A spring-loaded pin locks the drive drum of a prosthetic hand, and a lever lifts it to free the grip. We need the small piece that closes the pin's bore, guides its stem and backs its spring.

Measure along the pin from its spring shoulder at rest. The spring is 2.45 mm outside, of 0.3 mm wire, and must be 7.0 mm long at rest; it pushes with up to 3 N. The stem above the shoulder is 1.6 mm and slides about 1 mm. The aluminium frame has a 3.5 mm counterbore from 6.4 up to its sloping surface, which lies at 12 on the axis and falls 12° toward the wrist. The lever's fork rests just above that surface: its underside lies at 12.04 on the axis and falls 7° the same way. Sweat can reach it. One per hand, 250 a year.

One plain sleeve does all three jobs. It is turned from stainless 303, drilled and parted off, and resists sweat without a coating.

The outside is 3.53 mm, a press fit in the 3.5 mm counterbore, so it needs no thread or clip against a 3 N spring. The bore is 1.75 mm, which lets the 1.6 mm stem slide freely but is still small enough for the spring to rest on the end face.

The sleeve runs from 7.0 to 11.8 mm. Its lower end stops 0.6 mm above the counterbore's floor: the depth of pressing, not the floor, sets the spring's length. On the axis its top stays 0.2 mm below the frame's surface. Toward the wrist, where the surface falls away, the top's edge stands about 0.15 mm proud and clears the fork by only 0.04 mm, so the sleeve must not be left higher than 11.8. That gives 4.8 mm of guidance, three times the stem's diameter. Chamfers of 0.15 mm help it in.

CAD program (build123d, mm):

```python
"""Stop guide. Z runs along the pin toward the frame's surface; the pin's spring shoulder at rest lies at z = 6.5."""

import math
from build123d import *

def polar(radius, angle, centre=(0, 0)):
    return centre[0] + radius * math.cos(math.radians(angle)), centre[1] + radius * math.sin(math.radians(angle))


def bearing_of(start, end):
    return math.degrees(math.atan2(end[1] - start[1], end[0] - start[0]))


STOP_SPRING_ENDS = (6.5, 13.5)
GUIDE_TOP = 18.3


def contour(profile):
    """A turned profile of (diameter, z) or (diameter, z, chamfer), as points (radius, z)."""
    corners, points = [(p[0] / 2, p[1]) for p in profile], []
    for k, (corner, given) in enumerate(zip(corners, profile)):
        sides = (corners[k - 1], corners[(k + 1) % len(corners)])
        points += [polar(given[2], bearing_of(corner, side), corner) for side in sides] if len(given) > 2 else [corner]
    return points


def half_section(profile):
    return Face(Wire.make_polygon([(r, 0, z) for r, z in contour(profile)]))


def sleeve(bore, outside, start, end, chamfer=0.1):
    return [(bore, start, chamfer) if bore else (0, start), (outside, start, chamfer), (outside, end, chamfer), (bore, end, chamfer) if bore else (0, end)]


STOP_GUIDE = sleeve(1.75, 3.53, STOP_SPRING_ENDS[1], GUIDE_TOP, 0.15)
profile = STOP_GUIDE

with BuildPart() as piece:
    revolve(half_section(profile), Axis.Z)

result = piece.part
```
